The suction hose of a toy slurry tanker is soft tube, 5 mm outside with a 3 mm bore. It needs a rigid end that a child can hold and dip into a pretend slurry pit.

Take the hose's end face as datum. The rigid end clips into a plastic hook on the tank, centred 9.7 mm ahead of that face. The hook is up to 3.4 mm thick, is made for a 5 mm round and has a 4.8 mm mouth. Ahead of the hook there is at least 60 mm of free room.

The hose should stay on in ordinary play without cement, and its outside should run on smoothly into the new piece. Expect handling, drops and no water. There must be no sharp edges. 50,000 a year; our metal shop can saw, turn and tumble.

A 5 mm outside suits the hook and continues the line of the hose, so I start from 5 mm aluminium tube with a 2 mm bore. It needs no mould and weighs about 2 g at this length. Sawing, one turning operation and tumbling finish it, and the tumbling takes off the burrs.

The body is 49 mm long, which leaves about 39 mm ahead of the hook's middle to hold.

A 6 mm spigot enters the hose, whose end stops at the pipe's shoulder. The spigot's shank is 3.2 mm, a light stretch for the 3 mm bore, and leaves a 0.6 mm wall. Near the tip a 3.7 mm barb stretches the hose by 23%, and its square back resists a pull. In front of the barb a 1.6 mm long cone runs down to 2.8 mm, under the hose's bore, so that the hose starts easily.

The part in CadQuery (millimetres):

```python
"""End pipe. About z, with the spigot's shoulder at z = 0."""

import cadquery as cq

HOSE_D = 5
END_PIPE_D, END_PIPE_L = HOSE_D, 49
END_PIPE_BORE, SPIGOT_D, SPIGOT_L = 2, 3.2, 6
SPIGOT_TIP_D, SPIGOT_BARB_D, SPIGOT_BARB_L, SPIGOT_CONE_L = 2.8, 3.7, 2, 1.6

result = (
    cq.Workplane("XZ")
    .moveTo(END_PIPE_BORE / 2, -END_PIPE_L)
    .lineTo(END_PIPE_D / 2, -END_PIPE_L)
    .lineTo(END_PIPE_D / 2, 0)
    .lineTo(SPIGOT_D / 2, 0)
    .lineTo(SPIGOT_D / 2, SPIGOT_L - SPIGOT_BARB_L)
    .lineTo(SPIGOT_BARB_D / 2, SPIGOT_L - SPIGOT_BARB_L)  # barb
    .lineTo(SPIGOT_BARB_D / 2, SPIGOT_L - SPIGOT_CONE_L)
    .lineTo(SPIGOT_TIP_D / 2, SPIGOT_L)
    .lineTo(END_PIPE_BORE / 2, SPIGOT_L)
    .close()
    .revolve(360, (0, 0, 0), (0, 1, 0))
)
```
